- Floor of a robot's base: carries supplies, motor drivers and control board, about 2.5 kg, and lets cooling air in. It is removed from below for service, with the feet left on.
- Datum: middle of the base's front edge; x right, y rearward.
- Room: x ±185, y 0 to 498.
- Base: M4 at x ±162, y 12, 130, 250, 370, 486.
- Feet, 36 in diameter, at x ±166, y 40 and 458.
- Supplies: M4 at x 63 and 113, y 270 and 420; M3 at x 97, y 71 and 149.
- Drivers: M4 at x -144 and -32, y 230, 325, 420. Relay and terminals: M4 at x 0, y 200, 260, 292, 368.
- Control board: M3 at x -130, -60, 10, y 55 and 145.
- Six earth wires need bare metal.
- Tumbler limit: 300 mm.
- 400 a year.

The plate must drop past feet that stay on. So four notches, 38 mm wide and open to the sides, leave 1 mm round each foot. The outline, 368 x 497, fits easily between the side rails.

I use 2 mm galvanised steel. It needs no paint, so the earth lugs sit on conducting zinc, and it is thick enough for clinched hardware. Drivers, relay, terminals and earths get 16 clinched studs in 4 mm holes, and the board six standoffs in 4.2 mm holes. They are fitted before wiring, so nobody has to hold a screw from below. The supplies have their own threads and need only clearance holes.

Sixteen slots of 24 x 4 mm near the front give about 1,480 mm² of air inlet, just ahead of the control board.

The blank is laser-cut. It is too long for the tumbler, so the mill breaks its outer edges and drills the holes for studs and standoffs.

CAD program (build123d, mm):

```python
"""Bottom plate. Carries all the electrics, and lets the cooling air in; it comes off past the feet"""

from build123d import *

UP = (0, 0, 1)
SIDES = (-1, 1)
CUT = Mode.SUBTRACT
CLEARANCE = {2: 2.4, 3: 3.4, 4: 4.5, 5: 5.5, 6: 6.6, 8: 9}
FOOT_D = 36
FOOT_IN = 34
FOOT_YS = (40, 458)
BASE_W = 400
BASE_L = 498
PANEL_T = 2
RAIL_W = 15
LEDGE_SCREW_IN = 38
LEDGE_X = BASE_W / 2 - LEDGE_SCREW_IN
BOTTOM_SCREW_YS = (12, 130, 250, 370, 486)
MOTION_SUPPLY_HOLES = [(x, y) for x in (-25, 25) for y in (-75, 75)]
MOTION_SUPPLY_AT = (88, 345)
LAMP_SUPPLY_HOLES = [(0, -39), (0, 39)]
LAMP_SUPPLY_AT = (97, 110)
DRIVER_PITCH = 112
DRIVER_X = -88
DRIVER_YS = (230, 325, 420)
RELAY_PITCH = 60
RELAY_AT = (0, 230)
TERMINALS_PITCH = 76
TERMINALS_AT = (0, 330)
STUD_D = 4
BOARD_HOLES = (140, 90)
BOARD_AT = (-60, 100)
STANDOFF_D = 4.2
FLOOR_EARTHS = {"rear panel": (75, 470), "supplies": (12, 392), "nose": (110, 16), "deck": (50, 479), "left rail": (-116, 470), "right rail": (116, 470)}  # a stud for each wire
VENT, VENT_PITCH, VENT_COUNT, VENT_AT = (24, 4), 9, 16, (-60, 26)


def about(size, middle=0):
    """The two ends of a size that lies about its middle."""
    return middle - size / 2, middle + size / 2


def corners(pitches, middle=(0, 0)):
    """The four points of a rectangular hole pattern."""
    return [(x, y) for x in about(pitches[0], middle[0]) for y in about(pitches[1], middle[1])]


def at_z(z, points):
    return [(x, y, z) for x, y in points]


def spot(place, *point):
    """Where a point of a placed piece lies."""
    return tuple(round(v, 4) for v in (place * Pos(*point)).position)


def under(place, points):
    """The hole pattern of a placed piece, on the face that carries it."""
    return [spot(place, *p)[:2] for p in points]


def toward(point, way):
    return Location(Plane(point, z_dir=way))


def patch(xs, ys, mode=Mode.ADD, radius=0):
    """A rectangle of a sketch, between two x and two y."""
    with Locations((sum(xs) / 2, sum(ys) / 2)):
        size = abs(xs[1] - xs[0]), abs(ys[1] - ys[0])
        RectangleRounded(*size, radius, mode=mode) if radius else Rectangle(*size, mode=mode)


def rod(points, way, d, length, mode=Mode.ADD):
    with Locations(*[toward(p, way) for p in points]):
        Cylinder(d / 2, length, align=(Align.CENTER, Align.CENTER, Align.MIN), mode=mode)


def drill(points, way, d, depth):
    rod(points, way, d, depth, CUT)


def clear(points, way, size, depth):
    drill(points, way, CLEARANCE[size], depth)


def ledge_points(ys):
    return [(side * LEDGE_X, y) for side in SIDES for y in ys]


def flange_studs():
    """The studs of the drivers, the relay and the terminal strip."""
    return ([(x, y) for y in DRIVER_YS for x in about(DRIVER_PITCH, DRIVER_X)]
            + [(RELAY_AT[0], y) for y in about(RELAY_PITCH, RELAY_AT[1])]
            + [(TERMINALS_AT[0], y) for y in about(TERMINALS_PITCH, TERMINALS_AT[1])])


def board_screws(middle=(0, 0)):
    return corners(BOARD_HOLES, middle) + [(middle[0], y) for y in about(BOARD_HOLES[1], middle[1])]


with BuildPart() as plate:
    with BuildSketch():
        patch(about(BASE_W - 2 * RAIL_W - 2), (0.5, BASE_L - 0.5), radius=3)
        with Locations(VENT_AT), GridLocations(VENT_PITCH, 0, VENT_COUNT, 1):
            SlotOverall(*VENT, rotation=90, mode=CUT)
        with Locations(*[(side * BASE_W / 2, y) for side in SIDES for y in FOOT_YS]):
            SlotCenterToCenter(2 * FOOT_IN, FOOT_D + 2, mode=CUT)
    extrude(amount=PANEL_T)
    clear(at_z(0, ledge_points(BOTTOM_SCREW_YS) + under(Pos(MOTION_SUPPLY_AT), MOTION_SUPPLY_HOLES)), UP, 4, PANEL_T)
    clear(at_z(0, under(Pos(LAMP_SUPPLY_AT), LAMP_SUPPLY_HOLES)), UP, 3, PANEL_T)
    drill(at_z(0, [*flange_studs(), *FLOOR_EARTHS.values()]), UP, STUD_D, PANEL_T)  # self-clinching M4 studs
    drill(at_z(0, board_screws(BOARD_AT)), UP, STANDOFF_D, PANEL_T)  # self-clinching M3 standoffs

result = plate.part
```
